A welded steel carriage runs under two rails, and its front cross beam sticks out sideways past the frame's side tubes. When the carriage meets its end buffers, each rail pushes the beam's end back with about 6 kN (an estimate), level and 105 mm outside the side tube. This part stiffens that corner. The beam is 50 mm square with 4 mm walls, and the side tube is 40 mm square with 3 mm walls; they meet at 90° with their tops flush. Taking the corner as datum, a rib on the beam begins 64 mm out. Indoor use, painted frame, 80 pieces a year.

The push bends the beam about the side tube, in the level plane. A flat triangle lying in that plane meets it edge on, so I laser cut one from S355 and weld it to both tubes.

Legs of 55 mm stop 9 mm short of the rib, which leaves room for the weld. They cut the beam's free overhang from 105 to 50 mm, and the bending moment there from 630 to 300 N m. Plate of 6 mm is thicker than either tube wall. The tips end in 4 mm flats, because a sharp point would burn away under the arc.

A square inner corner would land on the weld that joins the two tubes: a fillet with 4 mm legs would hold the plate about 2 mm off both. So I cut that corner off at 45°, 8 mm along each leg, which clears the fillet by almost 3 mm.

This leaves 47 × 6 mm of each leg to weld. The plate could not hold the beam's end alone. It is narrowest from the cut to the long edge, 36 × 6 mm, and there 6 kN, meeting the section at 45°, would press with 20 MPa. Acting 88 mm from its middle, the push would also bend it with 530 N m, or 407 MPa. The sum of 427 MPa is above the 355 MPa at which S355 yields. The beam has to carry the push, and it can: it runs past the side tube in one piece, and its section modulus of 10 cm³ bears the full 630 N m with 63 MPa. The plate only stiffens the corner.

CAD program (CadQuery, mm):

```python
"""Corner gusset."""

import cadquery as cq

GUSSET_TOE = 4
GUSSET_T = 6
CORNER_GUSSET = 55
CORNER_CUT = 8  # clears the weld between side tube and beam


def make_corner_gusset():
    return (
        cq.Workplane("XY")
        .polyline([
            (CORNER_CUT, 0),
            (0, -CORNER_CUT),
            (0, -CORNER_GUSSET),
            (GUSSET_TOE, -CORNER_GUSSET),
            (CORNER_GUSSET, -GUSSET_TOE),
            (CORNER_GUSSET, 0),
        ])
        .close()
        .extrude(GUSSET_T)
    )


result = make_corner_gusset()
```
